A bending strip under a glove's finger actuator starts with this piece, which must slide 6 mm and then hold. All positions run from the rear face of the base block, heights from the cloth. Under the block is a room 11.5 mm wide, between 0.8 and 2.65 mm high; it ends at 11 mm in two shoulders with a 7 mm gap between them. A clip stands at 27.25 mm on a foot 6.5 mm long and 13 mm wide, with a flange 1.2 mm thick that stands out 1.1 mm on each side and must be trapped from above. At 32.45 mm the strip goes on as a web 15.4 mm wide and 1.2 mm thick, lying on the cloth. The actuator pulls with 19 N at each stroke, some 90,000 times a year; 150,000 pieces are needed yearly.

The strip beyond this piece has to bend, and a joint here would carry the full 19 N, so both come from one injection moulding in TPU, 95 Shore A.

The rear end is a T, 11 mm wide and 5 mm long, on a tongue 6 mm wide and 1.2 mm thick. From the block's rear face the T's front is at 5 mm, so it travels 6 mm to the shoulders. The tongue carries 19/(6 × 1.2) = 2.6 MPa. Its inner corners have a 0.5 mm radius, which the 7 mm gap clears. The tongue runs 1.2 mm above the cloth, 0.4 mm clear of the room's floor.

Over 4 mm it flares to 15.4 mm and joins the seat, so the pull reaches the seat's two sides, which carry it past the clip's foot. Together they have 2 × (2.1 × 2.3 + 1 × 1.2) = 12 mm², and carry 19/12 = 1.6 MPa.

The seat is a collar 3.5 mm high round the clip's foot. A pocket 1.2 mm deep underneath takes the flange and leaves a 2.3 mm ledge over it. The clip has 0.1 mm of play on each side.

The part in build123d (millimetres):

```python
"""Rail heel: the strip's rear end, cut from the whole moulding.

The functions measure X from the base block's middle, 7.5 mm ahead of its rear face.
The result is then shifted: its X = 0 lies 19.5 mm ahead of that rear face. Z = 0 is the cloth.
"""

import functools
from build123d import *

ON_BASE = (Align.CENTER, Align.CENTER, Align.MIN)
PITCH = 15.5
CLIP_L = 6.5
FOLDS_L = PITCH - CLIP_L
CLIP_W = 13
FOOT_LIP, FOOT_T, FOOT_PLAY = 1.1, 1.2, 0.1  # each post comes up through its seat, which traps its flange against the cloth
CAP_L = 11
BLOCK_L = 15
SEAT_END, SEAT_SIDE, SEAT_H, SEAT_R, NOSE_L = 1.25, 2.2, 3.5, 1, 2.5
RAIL_W = CLIP_W + 2 * SEAT_SIDE
WEB_T, WEB_W, WEB_R = 1.2, RAIL_W - 2 * SEAT_R, 0.6  # a web joins each seat to the next; it bends, and hardly stretches
TIE_W = 6
TIE_Z = 1.2
TIE_R = 0.5
TIE_FLARE = 4
TEE_W = 11
TEE_L = 5
FIRST_CLIP = BLOCK_L / 2 + FOLDS_L + CLIP_L / 2
CAP_SHIFT = (CAP_L - CLIP_L) / 2
CLIPS = {"thumb": 4, "index": 6, "middle": 6, "ring": 6, "little": 5}


def station(k):
    """Distance of clip k (from 1) from the base block's middle."""
    return FIRST_CLIP + (k - 1) * PITCH


def flexure(k):
    """Middle of the gap behind clip k."""
    return station(k) - PITCH / 2


def pattern(corners):
    with BuildSketch() as flat:
        with BuildLine():
            Polyline([c[:2] for c in corners], close=True)
        make_face()
        for x, y, radius in corners:
            if radius:
                fillet(flat.vertices().sort_by_distance((x, y, 0))[0], radius)
    return flat.face()


LONGEST = max(CLIPS.values())


def foot_room(x, length, width):
    """Under a seat: the room for a post's flange."""
    return Pos(x, 0) * Box(length + 2 * FOOT_PLAY, width + 2 * FOOT_LIP + 2 * FOOT_PLAY, FOOT_T, align=ON_BASE)


def seat(x, length, width):
    """A raised collar round a post's foot."""
    room = foot_room(x, length, width)
    with BuildPart() as part:
        with BuildSketch():
            with Locations((x, 0)):
                RectangleRounded(length + 2 * SEAT_END, width + 2 * SEAT_SIDE, SEAT_R)
        extrude(amount=SEAT_H, taper=2)
        add(room, mode=Mode.SUBTRACT)
        with Locations((x, 0)):
            Box(length + 2 * FOOT_PLAY, width + 2 * FOOT_PLAY, SEAT_H, align=ON_BASE, mode=Mode.SUBTRACT)
    return part.part


def rail_feet(clips):
    return [(station(k), CLIP_L, CLIP_W) for k in range(1, clips + 1)] + [(station(clips + 1) + CAP_SHIFT, CAP_L, CLIP_W)]


def tongue():
    """The rail's tongue in plan, from the first seat, where it is as wide as a web, back to its T."""
    face, rear = FIRST_CLIP - CLIP_L / 2 - SEAT_END, -BLOCK_L / 2
    left = [(face + SEAT_END / 2, WEB_W / 2, 0), (face, WEB_W / 2, 0), (face - TIE_FLARE, TIE_W / 2, 2), (rear + TEE_L, TIE_W / 2, TIE_R), (rear + TEE_L, TEE_W / 2, TIE_R), (rear, TEE_W / 2, 1)]
    return pattern(left + [(x, -y, r) for x, y, r in left[::-1]])


WEB_L = FOLDS_L - 2 * SEAT_END


def web_section():
    """A web from the side: it runs into both seats with a radius."""
    end, face, top = (WEB_L + SEAT_END) / 2, WEB_L / 2, WEB_T + WEB_R + 0.1
    return pattern([(-end, 0, 0), (end, 0, 0), (end, top, 0), (face + 0.05, top, 0), (face, WEB_T, WEB_R), (-face, WEB_T, WEB_R), (-face - 0.05, top, 0), (-end, top, 0)])


NOSE_FROM = CAP_SHIFT + CAP_L / 2 + SEAT_END / 2


@functools.cache
def rail(clips):
    """A digit's whole rail: a tongue, a seat for each clip and for the cap, a web from each seat to the next, and a flat nose."""
    seats, web, tie = [seat(*foot) for foot in rail_feet(clips)], web_section(), tongue()
    with BuildPart() as part:
        add(seats)
        with BuildSketch(Plane.XZ):
            with Locations([(flexure(k), 0) for k in range(2, clips + 2)]):
                add(web)
        extrude(amount=WEB_W / 2, both=True)
        with BuildSketch():
            with Locations((station(clips + 1) + NOSE_FROM, 0)):
                RectangleRounded(NOSE_L + SEAT_END / 2, WEB_W, SEAT_R, align=(Align.MIN, Align.CENTER))
        extrude(amount=WEB_T)
        with BuildSketch(Plane.XY.offset(TIE_Z)):
            add(tie)
        extrude(amount=WEB_T, dir=(0, 0, 1))
    return part.part


WEB_FROM = CLIP_L / 2 + SEAT_END + WEB_R + 0.1
moulding = rail(LONGEST)
k = 1
first = True
last = False
past = WEB_FROM

with BuildPart() as part:
    with Locations((-flexure(k), 0)):
        add(moulding)
    if not first:
        split(bisect_by=Plane.YZ.offset(past - PITCH / 2), keep=Keep.TOP)
    if not last:
        split(bisect_by=Plane.YZ.offset(past + PITCH / 2), keep=Keep.BOTTOM)

result = part.part
```
